The control surface at the rear of a drone's right wing continues the wing's section to the trailing edge. At the hinge line the wing is 5.5 mm above and 4.3 mm below the chord plane, and both faces taper straight to 1.6 mm from that plane at the trailing edge, 46 mm behind, measured square to the hinge. The hinge is a flexible strip along the upper surface, swept back 16.3°. The surface sits between fixed walls that lie along the flight direction, 506 and 1,000 mm from the aircraft's centre. It swings 25° up and 29° down. Air load reaches 0.35 N m about the hinge, and the control horn sits about 100 mm from the inner end. It lives outdoors in sun and dew. 100 a year.

The section is the same from end to end, so it can be sawn from one straight strip. Cedar is light and stiff enough in twist: 263 mm² over 510 mm is 134 cm³, about 50 g. Paint keeps the damp out.

The horn is near one end, so some 400 mm of wood must carry its air load back to it. A solid section has about 3,750 mm⁴ against twist. With a shear modulus of 500 MPa the outer end lags by about 1.7° at full load, which is acceptable.

The hinge is at the top, so the lower front edge swings forward when the surface goes down. The front face is bevelled at 31°, just more than the 29° of travel, and starts 1 mm behind the hinge line. The program's 30° is taken over the wing's full 9.8 mm at the hinge line; the face itself is 9.4 mm high.

The ends are cut along the flight direction, at 16.3° to square. They leave about 2.5 mm to each wall.

CAD program (FreeCAD, mm):

```python
"""Right elevon. The origin lies on the hinge line, 505 mm from the aircraft's centre, at the height of the chord plane; x runs outward along the hinge, y forward and square to it, z up."""

import math

import FreeCAD as App
import Part
from FreeCAD import Vector

KINK_X = 505
TIP_X = 1000
RUN = 60
TOP, UNDER = 1, -1
WING_ROWS = {
    KINK_X: (283, -46, (52, 44, 24, 6.5, 1.6), (40, 26, 20, 5, 1.6)),
    TIP_X: (-4, -191, (27, 21, 14, 6.5, 1.6), (20, 13, 10, 5, 1.6)),
}
HINGE_SWEEP = math.degrees(math.atan2(WING_ROWS[KINK_X][1] - WING_ROWS[TIP_X][1], TIP_X - KINK_X))
ELEVON_CHORD, ELEVON_X, ELEVON_GAP, ELEVON_BEVEL = 48, (508.5, 997.5), 1, 30


def cos(degrees):
    return math.cos(math.radians(degrees))


def tan(degrees):
    return math.tan(math.radians(degrees))


def flat_row(row, side):
    return (row[0], row[1], *row[2 if side == TOP else 3])


ELEVON_WIDTH = ELEVON_CHORD * cos(HINGE_SWEEP)
ELEVON_ENDS = [(x - KINK_X) / cos(HINGE_SWEEP) for x in ELEVON_X]


def elevon_z(y, side):
    """The elevon continues the panel's straight run."""
    shoulder, tail = flat_row(WING_ROWS[KINK_X], side)[5:]
    return side * (tail + (shoulder - tail) * (ELEVON_WIDTH + y) / (RUN * cos(HINGE_SWEEP)))


def elevon_section():
    chin = -ELEVON_GAP - (elevon_z(0, TOP) - elevon_z(0, UNDER)) * tan(ELEVON_BEVEL)
    return [(y, elevon_z(y, side)) for y, side in ((-ELEVON_GAP, TOP), (-ELEVON_WIDTH, TOP), (-ELEVON_WIDTH, UNDER), (chin, UNDER))]


def make_right_elevon():
    # The end faces are slanted by the hinge sweep
    inner, outer = ELEVON_ENDS
    points = [Vector(inner - y * tan(HINGE_SWEEP), y, z) for y, z in elevon_section()]
    end_face = Part.Face(Part.makePolygon(points + points[:1]))
    return end_face.extrude(Vector(outer - inner, 0, 0))


result = make_right_elevon()
Part.show(result)
```
